When a bedside table's drawer is pulled far out, its tail rises, and a member above each drawer side has to hold it down: up to 120 N upward, 70 mm behind the front leg, if someone leans on the open drawer. The member spans 302 mm between two legs, against a side panel whose inner face is the datum; the legs reach 36 mm in from it, the drawer side slides between 37.5 and 49.5 mm, with its upper edge 29.5 mm below the table top and 1.5 mm of play wanted, and a runner 56 mm wide lies 179 mm below the top. It also helps to hold the top on, fixed from below with a driver 52 mm across; 6,000 a year.

Pine, 28 mm high, leaves the 1.5 mm of play, and a width of 56 mm covers the drawer side with 6.5 mm to spare. One dowel at each end goes into the leg, and the back is glued to the panel. Even as a bare beam between the legs, it sees only about 1 N/mm² from the 120 N.

Two screws, 200 mm apart, hold the table top. The runner blocks a driver from straight below, so the holes lean 20 degrees. At the runner's level the driver's axis is 84 mm from the panel, and its body just passes the 56 mm runner.

The counterbores open on the underside about 29 mm from the panel and end near 34.5 mm, so the drawer never rubs across a hole. The kicker is sawn to length, bored in a jig and waxed underneath.

The model, in CadQuery:

```python
"""Kicker."""

from math import cos, radians
import cadquery as cq

BASE_D = 412
LEG = 55
SETBACK = 1
PANEL_T, RAIL_H = 18, 28
RUNNER_W = 56
DOWEL_D = 8
DOWEL_DEPTH = 16
GRIP = 22
HEAD_D = 8
CLEAR_D, RECESS_D, RUN_OUT = 4.5, 10, 1
SINK_LEAD = 0.5  # the countersink begins so far above the screw's head
SCREW_PITCH, SIDE_SCREW_IN = 100, 38  # where the top's screws enter it: each way from mid-length, and in from the legs' outer face
TOP_SLANT = 20  # these screws lean, so that a driver clears the runner
TRACK_DOWELS = [(10, RAIL_H / 2)]  # in runners and kickers
SIDE_SPAN = BASE_D - 2 * LEG
INSIDE = SETBACK + PANEL_T
BOTH = (-1, 1)


def screw_hole(joint, slant, through):
    """A counterbored clearance hole through so much wood, for a screw that passes into the next piece at joint."""
    start = through + RECESS_D / 2 + RUN_OUT
    sink_r = HEAD_D / 2 + SINK_LEAD
    sink_z = -GRIP - SINK_LEAD
    return (
        cq.Workplane("XZ")
        .polyline([
            (0, -start),
            (RECESS_D / 2, -start),
            (RECESS_D / 2, sink_z),
            (sink_r, sink_z),
            (CLEAR_D / 2, sink_z + sink_r - CLEAR_D / 2),
            (CLEAR_D / 2, RUN_OUT),
            (0, RUN_OUT),
        ])
        .close()
        .revolve(360, (0, 0), (0, 1))
        .rotate((0, 0, 0), (1, 0, 0), slant)
        .translate(joint)
    )


length = SIDE_SPAN
width = RUNNER_W
height = RAIL_H

dowel_holes = (
    cq.Workplane("YZ", origin=(-length / 2, 0, 0))
    .pushPoints(TRACK_DOWELS)
    .circle(DOWEL_D / 2)
    .extrude(DOWEL_DEPTH)
)

part = (
    cq.Workplane("XY")
    .box(length, width, height, centered=(True, False, False))
    .cut(dowel_holes)
    .cut(dowel_holes.mirror("YZ"))
)
for s in BOTH:
    joint = (s * SCREW_PITCH, SIDE_SCREW_IN - INSIDE, RAIL_H)
    part = part.cut(screw_hole(joint, TOP_SLANT, RAIL_H / cos(radians(TOP_SLANT))))

result = part
```
